Design the cover over the 28.3 wide battery bay and radio gear of a small quadcopter that pupils crash outdoors, at -20 to 60 °C. Take the rotors' centre on top of the frame plate as datum (mm; y aft, z up). At the front it meets a hard hood, whose side bosses end at x = ±14.4, y = -34.4, z = 19 and take 2 mm screws. At the tail it lies on two ears, sloping 14 degrees down aft, and is buttoned there by rubber pins with 2 mm necks at x = ±9.6, y = 54.3, z = 22.3. An antenna with a similar neck snaps in near x = 10, y = 60. Under it stand a transmitter 27 wide and 29 high at y = -17 to -22, giving off up to 9 W into the air, and an aerial 31 high. The bay's screw lugs reach out to x = ±18.3 at y = -7 and 12, and stand 5.3 high with their screw heads. Finger and thumb must reach the pack's sides between y = 16 and 44. The maker needs 20,000 a year.

A cover that meets the ground in every tumble should give and spring back, so I mould it in TPE. A 1.2 mm wall in flat facets holds its shape better than a plain soft sheet, because the creases stiffen it.

The roof peaks about 36 mm above the plate, clear of the aerial, and falls toward the tail at the ears' slope. The cheeks swell to clear the bay's front lugs. A slanted gill in the forward step of each cheek scoops in cool air beside the transmitter in forward flight. Behind it, a long cut-out about 12 mm high opens each side to finger and thumb; the warm air leaves there and at the open tail.

Small discs thicken the wall locally under the two side screws. The tail has three 2.3 mm holes: two for the pins and one for the antenna. The antenna's hole has a 1.4 mm slot running aft, so its neck snaps in from the tail. The core forms the inside, and two slides form the sides with their openings.

CAD program (build123d, mm):

```python
"""Canopy. A soft faceted shell with an air gill in each cheek. The top of the frame plate is at z = 35 here."""

import functools
from math import radians, tan
from build123d import *

PLATE_Z, PLATE_T = 33, 2
DECK = PLATE_Z + PLATE_T
M2_CLEAR = 2.2
BOSS_D = 4.2
CANOPY_WALL = 1.2
RIDGE, PEAK, BROW, TAIL = (0, 5, 71.1), (12.9, 7.4, 70.4), (12.9, -40.4, 65.6), (12.3, 62.8, 56.4)
CREASE_FRONT, CREASE_PEAK, CREASE_TAIL = (15.3, -38, 61.3), (16.4, 9, 63.2), (14.9, 64, 51.2)
SIDE_LEAN = 1.5
CHEEK_FOOT, CHEEK_FRONT, CHEEK_REAR, CHEEK_TOP = (19.8, -20, DECK), (19.2, -7, 54.5), (19.2, 8.5, 54.5), (16.3, 0, 61)
STEP_FRONT, STEP_REAR, STEP_LOW = (16.8, -21.8, DECK), (16.4, 10.2, 58), (16.1, 29.8, 47.4)
NOSE_CUT = [(-40.4, 75), (-40.4, 64), (-37.9, 59.4), (-37.4, 52), (-33.6, 50), (-32, 40), (-32, 30), (-80, 30), (-80, 75)]
TAIL_CUT = [(62.8, 75), (62.8, 55), (65.2, 51), (65.6, 47.6), (59.6, 47.6), (59.6, 43), (54.8, 43), (54.8, 30), (80, 30), (80, 75)]
SIDE_CUT = [(3, 30), (3, DECK), (12.5, 47), (49.6, 47), (49.6, 42.2), (44.6, 42.2), (45.4, 37), (47, DECK), (47, 30)]
GILL = [(-21, 37), (-17.6, 37), (-6.3, 54), (-9.7, 54)]
STRAKE, STRAKE_Y = [(15.2, 41), (18.6, 35.6), (18.6, DECK), (15.2, DECK)], -32
BROW_Y, BROW_HALF = -30.5, 11.4
CANOPY_SCREW, CANOPY_SEAT_X = (-34.4, 54), 15.8
PIN_AT = (9.6, 54.6)
PIN_HOLE = 2.3
ANTENNA_AT = (10, 60.3)
ANTENNA_NECK = 1.4
DOWN = (Align.CENTER, Align.CENTER, Align.MAX)


def facet(a, b, c, outward=(1, 0, 1)):
    """The plane through three corners, facing out of the shell."""
    a, b, c = Vector(a), Vector(b), Vector(c)
    normal = (b - a).cross(c - a)
    return Plane(origin=a, z_dir=normal if normal.dot(Vector(outward)) > 0 else -normal)


def across(corner):
    return (-corner[0], *corner[1:])


def leaning(corner, z):
    """The point of the canopy's side that lies under a corner."""
    return (corner[0] + (corner[2] - z) * tan(radians(SIDE_LEAN)), corner[1], z)


def faceted(facets, inset, low, high):
    """A block between two corners on the left side, cut by each facet and mirrored."""
    with BuildPart() as body:
        with Locations(low):
            Box(*(Vector(high) - Vector(low)), align=Align.MIN)
        for plane in facets:
            split(bisect_by=plane.offset(-inset), keep=Keep.BOTTOM)
        mirror(about=Plane.YZ)
    return body.part


def outline(plane, corners):
    with BuildSketch(plane) as sketch:
        with BuildLine():
            Polyline(*corners, close=True)
        make_face()
    return sketch.sketch


ROOF = facet(PEAK, across(PEAK), TAIL)
REAR_BEVEL = facet(PEAK, TAIL, CREASE_PEAK)
FRONT_SIDE = facet(CREASE_FRONT, CREASE_PEAK, leaning(CREASE_PEAK, DECK))
CANOPY_FACETS = [facet(RIDGE, PEAK, BROW), ROOF, facet(PEAK, BROW, CREASE_PEAK), REAR_BEVEL, FRONT_SIDE, facet(CREASE_TAIL, CREASE_PEAK, leaning(CREASE_PEAK, DECK))]
CHEEK_FACETS = [facet(CHEEK_FOOT, CHEEK_FRONT, CHEEK_REAR), facet(CHEEK_FRONT, CHEEK_REAR, CHEEK_TOP), facet(CHEEK_FOOT, CHEEK_FRONT, STEP_FRONT), facet(STEP_REAR, STEP_LOW, CHEEK_REAR)]


def roof_z(y, depth=0):
    """The height of the canopy's rear roof, or of a plane so far inside it."""
    return PEAK[2] - (ROOF.z_dir.Y * (y - PEAK[1]) + depth) / ROOF.z_dir.Z


def on_roof(x, y):
    return Plane(origin=(x, y, roof_z(y)), x_dir=(1, 0, 0), z_dir=ROOF.z_dir)


def under_roof(x, y, depth):
    """Where a pin's axis passes so far inside the roof."""
    return tuple(on_roof(x, y).offset(-depth).origin)


@functools.cache
def canopy_hull(inset=0):
    """The canopy's skin with its two cheeks, or the room inside it, open at both ends."""
    with BuildPart() as hull:
        add(faceted(CANOPY_FACETS, inset, (0, -75, DECK), (25, 78, 80)))
        add(faceted(CHEEK_FACETS, inset, (PEAK[0], -30, DECK), (25, 40, CHEEK_TOP[2])))
    return hull.part


with BuildPart() as canopy:
    add(canopy_hull())
    with BuildPart(mode=Mode.PRIVATE) as fittings:
        extrude(outline(Plane.XZ.offset(-STRAKE_Y), STRAKE), CANOPY_WALL, dir=(0, 1, 0))
        with Locations(Plane.YZ.offset(CANOPY_SEAT_X)), Locations(CANOPY_SCREW):
            Cylinder(BOSS_D / 2, CANOPY_WALL, align=DOWN)
        mirror(about=Plane.YZ)
    add(fittings.part)
    add(canopy_hull(CANOPY_WALL), mode=Mode.SUBTRACT)
    for cut in (NOSE_CUT, TAIL_CUT, SIDE_CUT, GILL):
        extrude(outline(Plane.YZ, cut), 25, both=True, mode=Mode.SUBTRACT)
    with BuildSketch(Plane.YZ):
        with Locations(CANOPY_SCREW):
            Circle(M2_CLEAR / 2)
    extrude(amount=25, both=True, mode=Mode.SUBTRACT)
    with BuildSketch(Plane.XY.offset(CREASE_TAIL[2])):
        with Locations((0, BROW_Y)):
            Rectangle(2 * BROW_HALF, 20, align=(Align.CENTER, Align.MAX))
        with Locations(*[under_roof(x, y, CANOPY_WALL / 2)[:2] for x, y in (PIN_AT, (-PIN_AT[0], PIN_AT[1]), ANTENNA_AT)]):
            Circle(PIN_HOLE / 2)
        with Locations(ANTENNA_AT):
            Rectangle(ANTENNA_NECK, BOSS_D, align=(Align.CENTER, Align.MIN))  # the antenna snaps in from the tail
    extrude(amount=25, mode=Mode.SUBTRACT)

result = canopy.part
```
